One column of a stacked card connector has eight signal contacts. This piece holds and insulates them from the spring beams' roots to the board. Sizes in mm: x rearward from the column's front edge, z up from the board.

- Columns stand at 0.8 pitch, touching; the row is closed at x 24.4.
- Contacts 0.2 thick, leads 0.35 wide. They enter at z 3.5 and 19.5, each ±0.575 and ±1.505, where they are 0.55 and 0.91 wide, and leave downward at x 3.9 to 21.4, 2.5 apart.
- Locating teeth, 0.4 wide, 0.7 long and 1.2 high, enter the joints between columns: front edge at z 7.6 and 23, rear edge at z 1.4.
- The housing's hood lies at z 23.4 as far as x 8.6; behind it the cage's roof is at z 25.4.
- The roof pushes the eight press-fit tails home, about 95 N in all.
- Cooling air arrives at the front edge between z 9.6 and 15.7.
- Eleven to a connector: 2.2 million a year.

Eight leads must keep their places while the roof drives their tails into the board. They are therefore moulded in as one frame, in one shot of PPS-GF40, which avoids placing 17.6 million contacts singly each year.

The plate is 0.8 thick, equal to the pitch, with a tolerance of +0/−0.02: thicker plates would add up along the row and miss the locating teeth. Behind the hood it rises to a shoulder at z 25.4, where the roof bears directly. Over 15.7 × 0.8, 95 N is 7.6 MPa. The lower edge stays 0.3 off the board, so the tails can go fully in.

A recess in the front edge, 6 high and 5.6 deep, lets the arriving air spread to the sides. The leads fan out above and below it.

Notches with 0.03 of play take the locating teeth, half in each face. Round windows of 0.6, spaced 6 along the six longer leads, are left by the pins that hold them in the mould. The two lowest leads, 4 and 7.5 long, have none: the mould grips them just outside the plate, at both ends.

The model, in FreeCAD:

```python
"""Signal wafer.

x runs rearward from the cage's mouth, so the column's front edge is at STACK_X, 61.4; z runs up from the board.
"""

import math
import FreeCAD as App
import Part
from FreeCAD import Vector

PORT_H = 8.8
PORT_PITCH = 16
FLOOR_Z, SLOT_Z = 0.6, 3.5  # the lower port's floor and the middle of its card slot, over the board
FLAP_TIP = 18.1
STOP_X = FLAP_TIP + 29.9
BAY_END = STOP_X + 10.4
FACE_X = BAY_END + 1.8  # the connector's front wall stands back, to give its beams their length
T = 0.25
GAP = 0.3
FIT = 0.1
HEIGHT = PORT_PITCH + PORT_H + 2 * T
STANDOFF = FLOOR_Z - T  # the cage's underside, over the board
INNER_Z = PORT_H + 2 * T
SLOTS_Z = (SLOT_Z, SLOT_Z + PORT_PITCH)
PITCH = 0.8
WALL = 1.2
SHOULDER_Z = STANDOFF + HEIGHT - T
STACK_X = FACE_X + WALL
HOOD_END = 70
ROOF_Z = 23.4
SKID_H = 2.6
SKID_Z = FIT + SKID_H / 2
WAFER_Z, WAFER_END, PLENUM_END, PLENUM_H = 0.3, 85.8, 67, 6
AIR_Z = STANDOFF + INNER_Z + PLENUM_H / 2  # middle of the arriving air and of the plenum, the recess in the front edge
TOOTH_L, TOOTH_T, TOOTH_H, TOOTH_POINT, COMB_PLAY = 0.7, 0.4, 1.2, 0.2, 0.03
FRONT_COMBS, REAR_COMB = [(STACK_X, z, 1) for z in (7.6, 23)], (WAFER_END, SKID_Z, -1)
PINCH_D, PINCH_PITCH = 0.6, 6  # windows of the pins that hold the leads in the mould
CONTACT_T, CONTACT_R = 0.2, 0.4
ANCHOR_X, FAN_X, FAN_PITCH = STACK_X + 1, (STACK_X + 1.3, STACK_X + 2.3), 1.75  # behind the beams' roots the leads fan out
LEGACY, ADDED = (1.05, 1.96), (0.3, 0.85)  # edges of the beams' roots, from the middle of the slot
BEAMS = [(z, side, root) for z in SLOTS_Z for side, root in ((-1, LEGACY), (-1, ADDED), (1, ADDED), (1, LEGACY))]
ROWS = range(len(BEAMS))
ROW_PITCH, FIRST_TAIL = 2.5, 65.3
LEAD_W = 0.35
SIDES = (-1, 1)


def polygon(points):
    """Closed outline in the xz plane."""
    corners = [Vector(x, 0, z) for x, z in points]
    return Part.makePolygon(corners + corners[:1])


def plate(outline, t):
    """Plate, t thick, with its middle in the xz plane."""
    face = Part.Face(outline)
    face.translate(Vector(0, -t / 2, 0))
    return face.extrude(Vector(0, t, 0))


def strip(points, t, radius):
    """Section of a strip, t thick, along a middle line, with round ends; radius: inside the bends."""
    r = radius + t / 2
    corners = [Vector(x, 0, z) for x, z in points]
    edges = []
    # out along one side and back along the other
    for line in (corners, corners[::-1]):
        ways = [(after - before).normalize() for before, after in zip(line, line[1:])]
        shifts = [Vector(-way.z, 0, way.x) * (t / 2) for way in ways]
        last = line[0] + shifts[0]
        for corner, u, v, before, after in zip(line[1:], ways, ways[1:], shifts, shifts[1:]):
            half = u.getAngle(v) / 2
            start = corner - u * (r * math.tan(half)) + before
            end = corner + v * (r * math.tan(half)) + after
            middle = corner + (v - u).normalize() * (r / math.cos(half) - r) + (before + after).normalize() * (t / 2)
            edges += [Part.LineSegment(last, start), Part.Arc(start, middle, end)]
            last = end
        tip, way, shift = line[-1], ways[-1], shifts[-1]
        edges += [Part.LineSegment(last, tip + shift), Part.Arc(tip + shift, tip + way * (t / 2), tip - shift)]
    return Part.Wire([edge.toShape() for edge in edges])


def comb(x, z, way, play):
    """Pointed teeth on both faces of the wafer, which stand out from a wall at x."""
    half = [(0, (TOOTH_T + play) / 2), (TOOTH_L - TOOTH_POINT, (TOOTH_T + play) / 2), (TOOTH_L + play, TOOTH_POINT / 2 + play)]
    outline = [(u, -v) for u, v in half] + half[::-1]
    height = TOOTH_H + play
    teeth = []
    for side in SIDES:
        points = [Vector(x + way * u, side * PITCH / 2 + v, z - height / 2) for u, v in outline]
        teeth.append(Part.Face(Part.makePolygon(points + points[:1])).extrude(Vector(0, 0, height)))
    return teeth


def lead(row):
    """Middle line of a lead, from its beam's root to the board."""
    slot_z, side, edges = BEAMS[row]
    root = side * sum(edges) / 2
    x, z = FIRST_TAIL + row * ROW_PITCH, slot_z + (row % 4 - 1.5) * FAN_PITCH
    mitre = z / 4 + GAP
    return [(ANCHOR_X, slot_z + root), (FAN_X[0], slot_z + root), (FAN_X[1], z), (x - mitre, z), (x, z - mitre), (x, 0)]


def make_contact(row):
    """A contact of one of the eight rows, counted from below: its beam's root and its lead."""
    slot_z, side, root = BEAMS[row]
    # in the wafer it tapers to the lead
    stations = [(FACE_X, *root), (STACK_X, *root), (ANCHOR_X, *((sum(root) + s * LEAD_W) / 2 for s in SIDES))]
    face, back = ([(station[0], slot_z + side * station[edge]) for station in stations] for edge in (1, 2))
    taper = plate(polygon(face + back[::-1]), CONTACT_T)
    return taper.fuse(plate(strip(lead(row), LEAD_W, CONTACT_R), CONTACT_T))


def position_at(points, run):
    """Point of a polyline at a distance, along it, from its start."""
    for start, end in zip(points, points[1:]):
        step = end - start
        if run <= step.Length:
            return start + step * (run / step.Length)
        run -= step.Length
    return points[-1]


# A plate moulded over a lead frame, from the beams' roots to the board. The cage's roof presses it home by its shoulder.
shoulder, top = HOOD_END + FIT, ROOF_Z - FIT / 2
wafer = plate(
    polygon([(STACK_X, WAFER_Z), (WAFER_END, WAFER_Z), (WAFER_END, SHOULDER_Z), (shoulder, SHOULDER_Z), (shoulder, top), (STACK_X, top)]),
    PITCH,
)

depth = PLENUM_END - STACK_X
plenum = Part.makeBox(2 * depth, 2 * PITCH, PLENUM_H, Vector(STACK_X - depth, -PITCH, AIR_Z - PLENUM_H / 2))
plenum = plenum.makeFillet(WALL, [edge for edge in plenum.Edges if abs(edge.tangentAt(edge.FirstParameter).y) > 0.9])
wafer = wafer.cut(plenum)

lines = [[Vector(x, 0, z) for x, z in lead(row)[::-1]] for row in ROWS]
pins = [
    position_at(line, run)
    for line in lines
    for run in range(PINCH_PITCH, int(Part.makePolygon(line).Length - WALL), PINCH_PITCH)
]
windows = [Part.makeCylinder(PINCH_D / 2, 2 * PITCH, Vector(pin.x, -PITCH, pin.z), Vector(0, 1, 0)) for pin in pins]
wafer = wafer.cut(windows)

for place in (*FRONT_COMBS, REAR_COMB):
    wafer = wafer.cut(comb(*place, COMB_PLAY))

for row in ROWS:
    wafer = wafer.cut(make_contact(row))

result = wafer.removeSplitter()
Part.show(result)
```
